This plate carries a laser engraver's free arm along its rail. Datum: where the centrelines of rail and arm cross; x along the rail, y rearward.

- M5 wheel axles at (±34, ±30). The front two have eccentric spacers with 7.12 mm bosses, centred 0.8 mm to the +x side.
- Rail top: 1.5 mm below the plate.
- Arm: 20 mm square, on top along x = 0, ending at y = 21. It has reamed 4.02 mm holes at y = -32 and 17, and M4 slot nuts at -22, -7.5 and 7. Squareness: 0.15 mm over 220.
- NEMA 17 motor below, at (0, 43): pilot 22, M3 on 31.
- Cover: 2.9 mm screws at (±30, 45), 4.8 mm pegs at (±27, -10). Inside it, y runs from -41 to 65 and x to ±42, narrowing behind y = 34 to ±29.

The arm tips it with 2.7 N m. We build 4,000 a year.

Squareness governs this piece. The slot nuts can't set it, so two 4 mm dowels go through the arm's reamed holes. They press into 3.98 mm holes here, 49 mm apart, and 0.02 mm of play in the arm gives 0.09 mm over 220.

I choose 4 mm 5052 plate: a laser-cut blank, with every screw, dowel and axle hole then drilled, and the two dowel holes reamed to 3.98 mm, in one set-up so that wheels and arm share one reference. Across the front axles about 65 mm of width remains, so 2.7 N m gives 2,700 / (65 x 16 / 6) = 16 MPa.

The arm's screws come from below, where the rail is only 1.5 mm away. They're countersunk, as a button head would strike it. The rear axles get close 5.1 mm holes and fix the line of travel, while the front ones get 7.2 mm holes for the eccentric bosses. The rear holes alone would miss the squareness: 0.1 mm of play on axles 68 mm apart can skew the arm by 0.1 / 68 x 220 = 0.32 mm, on top of the dowels' 0.09 and against 0.15 allowed. So the rear axles are tightened on the rail, in a fixture that presses their wheels against it and holds the arm square within 0.05 mm over 220, before the eccentrics are set and the cover goes on. The arm's screws are tight by then, so the axles' play, 0.32 mm either way, takes up the dowels' 0.09 too. The fixture's 0.05 leaves 0.1 mm for the eccentrics' pressure, so the two rear tyres may give unequally by 0.1 x 68 / 220 = 0.03 mm. The motor's pilot has 0.15 mm of room all round. The outline is 83 mm wide and tapers at the rear to stay inside the cover.

CAD program (build123d, mm):

```python
"""Carriage plate."""

from build123d import *

CLEAR = {2: 2.4, 3: 3.4, 4: 4.5, 5: 5.5}
SINK = {3: 6.8, 4: 9}  # ISO 10642 heads
LEAD_IN = 0.4
RAIL_W = 40
MOTOR_PITCH = 31
MOTOR_PILOT = 22
MOTOR_HOLES = [(x * MOTOR_PITCH / 2, y * MOTOR_PITCH / 2) for x in (-1, 1) for y in (-1, 1)]
WHEEL_OFF = 10
ECCENTRIC = 0.8
ECCENTRIC_HOLE = 7.2
X_WHEEL_X, X_WHEEL_Y = 34, RAIL_W / 2 + WHEEL_OFF
X_WHEELS = [(x * X_WHEEL_X, y * X_WHEEL_Y) for y in (1, -1) for x in (-1, 1)]
CARRIAGE_T, CARRIAGE_LOBE, CARRIAGE_REAR, Y_MOTOR_Y = 4, 7.5, 64, 43
ARM_SCREW_YS, FIXED_AXLE_HOLE = (-22, -7.5, 7), 5.1  # the rear axles are tightened on the rail, with the arm held square
DOWEL_YS = (-32, 17)
DOWEL_D = 4
DOWEL_FIT = 0.02
COVER_SCREWS, COVER_PEGS = [(-30, 45), (30, 45)], [(-27, -10), (27, -10)]
DOWN = (0, 0, -1)


def outline(corners):
    """A polygon; a third number on a corner is its radius."""
    points = [c[:2] for c in corners]
    clockwise = sum(a[0] * b[1] - a[1] * b[0] for a, b in zip(points, points[1:] + points[:1])) < 0
    with BuildSketch(mode=Mode.PRIVATE) as shape:
        Polygon(*(points[::-1] if clockwise else points), align=None)
        for x, y, *radius in corners:
            if radius:
                fillet(shape.vertices().sort_by_distance((x, y, 0))[0], radius[0])
    return shape.sketch


def both_sides(half):
    """Corners of the right half, followed by their mirror images."""
    return [*half, *((-x, *rest) for x, *rest in reversed(half))]


side, front = X_WHEEL_X + CARRIAGE_LOBE, -X_WHEEL_Y - CARRIAGE_LOBE
with BuildPart() as plate:
    with BuildSketch():
        add(outline(both_sides([(side, front, CARRIAGE_LOBE), (side, X_WHEEL_Y + 4, 8), (31, CARRIAGE_REAR - 6, 4), (24, CARRIAGE_REAR, 4)])))
        with Locations((0, Y_MOTOR_Y)):  # NEMA 17 face
            Circle(MOTOR_PILOT / 2 + 0.15, mode=Mode.SUBTRACT)
            with Locations(*MOTOR_HOLES):
                Circle(CLEAR[3] / 2, mode=Mode.SUBTRACT)
        with Locations(*X_WHEELS[:2], *COVER_PEGS):
            Circle(FIXED_AXLE_HOLE / 2, mode=Mode.SUBTRACT)
        with Locations(*((0, y) for y in DOWEL_YS)):
            Circle((DOWEL_D - DOWEL_FIT) / 2, mode=Mode.SUBTRACT)
        with Locations(*COVER_SCREWS):
            Circle(CLEAR[3] / 2, mode=Mode.SUBTRACT)
    extrude(amount=CARRIAGE_T)
    with Locations(*(Plane((0, y, 0), z_dir=DOWN) for y in ARM_SCREW_YS)):
        CounterSinkHole(CLEAR[4] / 2, SINK[4] / 2, counter_sink_angle=90)
    with Locations(*(Plane((x + ECCENTRIC, y, 0), z_dir=DOWN) for x, y in X_WHEELS[2:])):
        CounterSinkHole(ECCENTRIC_HOLE / 2, ECCENTRIC_HOLE / 2 + LEAD_IN, counter_sink_angle=90)

result = plate.part
```
